The top of a welded steel pedestal has to carry an industrial robot arm, flat and in a repeatable place.

Datum: the robot's upright first axis.
- Robot foot: 830 mm square, standing on four corner pads that begin 225 mm from the axis both ways. Between the pads it is 12 mm higher.
- Eight M24 bolts from above, at (±300, ±372) and (±372, ±300); two 16 mm locating pins at (−360, −360) and (360, 360).
- Pedestal below: two upright plates, outer faces at y = ±430, from x = −925 to 410.
- A cable conduit, up to 48 mm across, goes down at (−690, −260) and up into the robot at (0, −35). Its clamp has an M12 stud at (−850, −260).
- Tilting moment about 26 kN·m, reversing.
- The pedestal is lifted from the top.
- Quantity: 25 a year.

Flatness under the four pads matters most, and welding would spoil it. The plate is therefore plasma-cut from 38.1 mm S235, welded in, stress-relieved, and only then milled. Just two strips are faced, outside y = ±215, down to 35 mm. The middle stays 3.1 mm proud, under the foot's 12 mm relief, which saves cutting the whole face.

The moment is worst across a diagonal, where the outer bolts stand 475 mm out. It puts 26,000 × 475 / (4 × 300² + 4 × 372²) = 13.5 kN on each of them, little for M24. Threads run right through, 35 mm or nearly 1.5 diameters, so no nuts are needed inside the closed pedestal. The pin holes are reamed through plate and foot together, once the robot is bolted down, so that both pins fit.

At 880 mm wide the plate overhangs each upright by 10 mm, which gives room for the weld. Holes of 110 and 90 mm pass the conduit down and up again. Four M16 threads take lifting eyes.

The model, in OpenSCAD:

```openscad
// Seat plate.

$fn = 96;
eps = 0.1;

FOOT_BOLTS = concat(corners(600, 744), corners(744, 600));
FOOT_PINS = [[-360, -360], [360, 360]];
GLAND_YS = [-35, 35];  // where cables rise into the robot; the conduit takes the first place
CARRIAGE_L = 620;
RUNNER_T = 38.1;
PEDESTAL_Y = 430;
HEAD_X = [-925, 410];
SEAT_T = 35;
SEAT_STRIP = 215;
DRESS_CLAMP_AT = [-850, -260];
DRESS_HOLE = [-690, -260, 110];
EYE_HOLES = corners(900, 300, -260);  // threads for the lifting eyes
radius = 16;

function corners(w, h, x = 0, y = 0) =
    [for (i = [-1, 1], j = [-1, 1]) [x + i * w / 2, y + j * h / 2]];

module discs(d, spots) {
    for (p = spots)
        translate(p) circle(d = d);
}

module outline() {
    offset(r = radius) offset(delta = -radius)
        translate([HEAD_X[0] - 5, -PEDESTAL_Y - 10])
            square([HEAD_X[1] - HEAD_X[0] + 15, 2 * (PEDESTAL_Y + 10)]);
}

module make_plate() {
    linear_extrude(RUNNER_T)
        difference() {
            outline();

            // Windows (x, y, d)
            for (w = [DRESS_HOLE, [0, GLAND_YS[0], 90]])
                discs(w[2], [[w[0], w[1]]]);

            discs(16, EYE_HOLES);
            discs(24, FOOT_BOLTS);
            discs(16, FOOT_PINS);
            discs(12, [DRESS_CLAMP_AT]);
        }
}

// With a strip milled off down to SEAT_T along each side, outside SEAT_STRIP.
module make_faced() {
    difference() {
        make_plate();
        for (y = [-CARRIAGE_L, SEAT_STRIP])
            translate([HEAD_X[0] - 20, y, SEAT_T])
                cube([HEAD_X[1] - HEAD_X[0] + 40, CARRIAGE_L - SEAT_STRIP, RUNNER_T - SEAT_T + eps]);
    }
}

make_faced();
```
